An infrared emitter and a receiver sit side by side on one small board in a robot's nose. The front housing carries their two lenses and keeps them from seeing each other directly.

- Datum: the joint plane with the rear housing, which has a round-ended outline 28 × 12 mm. The rear housing is ABS, and the two are welded together there.
- The board, 25 × 9 mm and round-ended, lies with its front on that plane. The rear housing doesn't stop it from coming forward.
- Lens axes: 8 mm to each side of the middle. Each lens has a 6.4 mm body and a 7.8 mm flange behind it, 1.1 mm thick. From the flange's front face the dome reaches 3.0 mm forward. The lens is glued in by its flange.
- Behind each flange, keep at least 3.5 mm free for the emitter or receiver.
- The domes must not touch a wall that the nose runs into.
- No infrared may pass inside from one side to the other. 20,000 a year.

Stray light decides this part. I mould it in ABS, coloured with a black that also stops infrared, with a separate round pocket for each lens. The pockets are 8.6 mm wide. Between them lies a third, empty pocket, so two walls about 1.5 mm thick separate emitter and receiver. These walls reach the joint plane and close on the board. The rim overlaps the board by 0.2 mm and holds it back.

Each lens seats from behind on a 1.4 mm wall with a 6.45 mm hole, 5.2 mm ahead of the joint. That leaves 4.1 mm behind the flange.

In front of this wall a conical hood, 2.4 mm deep, widens to 9.2 mm. It ends 0.8 mm ahead of the dome, so the hood touches a wall first.

All pockets open to the front or the back, and a two-part mould is enough.

CAD program (FreeCAD, mm):

```python
"""Nose front."""

import math
import FreeCAD as App
import Part
from FreeCAD import Vector

DRAFT = 0.6
LENS_X = 8
LENS_D = 6.4
NOSE_SIZE = (28, 12)
NOSE_FRONT = 9
NOSE_WALL = 1.4


def lean(depth):
    return abs(depth) * math.tan(math.radians(DRAFT))


def drafted(outline, z0, z1):
    """The outline at z0, narrowing by the draft toward z1."""
    return Part.makeLoft([outline(0, z0), outline(lean(z1 - z0), z1)], True, True)


def post(d, z0, z1, at=(0, 0)):
    """A round boss or core pin, d across at z0, narrowing by the draft toward z1."""
    return Part.makeCone(d / 2, d / 2 - lean(z1 - z0), z1 - z0, Vector(*at, z0))


def disc(d, z0, z1, at=(0, 0)):
    return Part.makeCylinder(d / 2, z1 - z0, Vector(*at, z0))


def oblong(wide, high, corner, z=0):
    x, y = wide / 2, high / 2
    cx, cy = x - corner, y - corner
    k = corner * math.sqrt(0.5)
    return Part.Wire([
        Part.makeLine(Vector(-cx, -y, z), Vector(cx, -y, z)),
        Part.Arc(Vector(cx, -y, z), Vector(cx + k, -cy - k, z), Vector(x, -cy, z)).toShape(),
        Part.makeLine(Vector(x, -cy, z), Vector(x, cy, z)),
        Part.Arc(Vector(x, cy, z), Vector(cx + k, cy + k, z), Vector(cx, y, z)).toShape(),
        Part.makeLine(Vector(cx, y, z), Vector(-cx, y, z)),
        Part.Arc(Vector(-cx, y, z), Vector(-cx - k, cy + k, z), Vector(-x, cy, z)).toShape(),
        Part.makeLine(Vector(-x, cy, z), Vector(-x, -cy, z)),
        Part.Arc(Vector(-x, -cy, z), Vector(-cx - k, -cy - k, z), Vector(-cx, -y, z)).toShape(),
    ])


def nose_outline(inset=0.0, z=0):
    r = NOSE_SIZE[1] / 2 - inset
    return Part.Wire([
        Part.makeLine(Vector(-LENS_X, -r, z), Vector(LENS_X, -r, z)),
        Part.Arc(Vector(LENS_X, -r, z), Vector(LENS_X + r, 0, z), Vector(LENS_X, r, z)).toShape(),
        Part.makeLine(Vector(LENS_X, r, z), Vector(-LENS_X, r, z)),
        Part.Arc(Vector(-LENS_X, r, z), Vector(-LENS_X - r, 0, z), Vector(-LENS_X, -r, z)).toShape(),
    ])


def make_nose_front():
    """Z forward from the seam; a hood round each lens."""
    floor = NOSE_FRONT - 2.4
    p = drafted(nose_outline, 0, NOSE_FRONT - 1)
    for at in ((-LENS_X, 0), (LENS_X, 0)):
        p = p.fuse(disc(NOSE_SIZE[1] - 0.6, NOSE_FRONT - 1, NOSE_FRONT, at))
        p = p.cut(Part.makeCone(LENS_D / 2 + 0.4, NOSE_SIZE[1] / 2 - 1.4, NOSE_FRONT - floor, Vector(*at, floor)))
        p = p.cut(disc(LENS_D + 0.05, 0, floor, at))
        p = p.cut(post(NOSE_SIZE[1] - 2 * NOSE_WALL - 0.6, 0, floor - NOSE_WALL, at))

    def pocket(inset, z):
        return oblong(4.4 - 2 * inset, NOSE_SIZE[1] - 2 * NOSE_WALL - 0.6 - 2 * inset, 1 - inset, z)

    p = p.cut(drafted(pocket, 0, NOSE_FRONT - 1 - NOSE_WALL))
    return p.removeSplitter()


result = make_nose_front()
Part.show(result)
```
